- Holds wood in a hammer mill until it is small enough: mostly bits of 3 to 5 mm, about 1 t/h of green wood.
- Datum: shaft axis, y = 0 midway between the chamber's walls, whose inner faces are at y ±134.
- Hammer tips sweep radius 306 at 1,941 rpm, or 0.306 x 203 = 62 m/s, and throw chips outward.
- It lies below the shaft on two half-round ledges of inner radius 320, at y ±124 to ±134.
- Sills in the closed hood bear down at shaft height, from radius 317 outward. Two end plates, 6 thick and 246 long, join its outer face just under them.
- One person must be able to take it out by hand, with the rotor in place.
- A hand in the outlet can touch its outer face. ISO 13857 applies.
- 300 a year.

A plain half round can slide round the rotor and lift out, so nothing fastens the screen: it lies on its ledges and the hood holds it down. It is 3 mm S235, cut by laser and rolled to an inside radius of 317, which clears the hammers by 11. The width of 266 leaves 1 at each wall.

There are 1,271 holes of 10 in staggered rows. That makes 1,271 x 0.785 cm² = 0.10 m², or 38% open, with about 4.4 of metal between holes. Whether 10 mm holes give bits of 3 to 5 has to be tested. The outermost holes end at y 121, 3 short of the ledges, so none is blocked. What remains weighs about 3.9 kg, or 4.6 with the end plates, an easy lift.

One demand is missed. The hammers pass 11 + 3 = 14 behind the outer face, where ISO 13857 asks for 20 with holes of 10. The outlet has to be guarded before sale.

The part in CadQuery (millimetres):

```python
"""Screen, about the shaft's axis: z here is the brief's y, and y here points down."""

import cadquery as cq

SCREEN_R, SCREEN_T, SCREEN_W = 317, 3, 266
SCREEN_HOLE, SCREEN_PITCH, SCREEN_ROWS, SCREEN_ROW_ANGLE, SCREEN_ACROSS = 10, 14.5, 77, 2.25, 17  # 38% of the screen is open


def perforation(rows, row_angle, across, pitch):
    """Angle and place along the axis of each hole of a half round, in staggered rows."""
    return [(90 + (row - (rows - 1) / 2) * row_angle, (k - (across - row % 2 - 1) / 2) * pitch) for row in range(rows) for k in range(across - row % 2)]


def screen_holes():
    return perforation(SCREEN_ROWS, SCREEN_ROW_ANGLE, SCREEN_ACROSS, SCREEN_PITCH)


def on_round(radius, holes):
    return [
        cq.Location((0, 0, 0), (0, 0, 1), angle) * cq.Location((radius, 0, z), (0, 1, 0), 90)
        for angle, z in holes
    ]


outer = SCREEN_R + SCREEN_T

screen = (
    cq.Workplane("XY")
    .workplane(offset=-SCREEN_W / 2)
    .moveTo(outer, 0)
    .threePointArc((0, outer), (-outer, 0))
    .lineTo(-SCREEN_R, 0)
    .threePointArc((0, SCREEN_R), (SCREEN_R, 0))
    .close()
    .extrude(SCREEN_W)
)

holes = (
    cq.Workplane("XY")
    .pushPoints(on_round(SCREEN_R, screen_holes()))
    .cylinder(3 * SCREEN_T, SCREEN_HOLE / 2, combine=False)
)

result = screen.cut(holes)
```
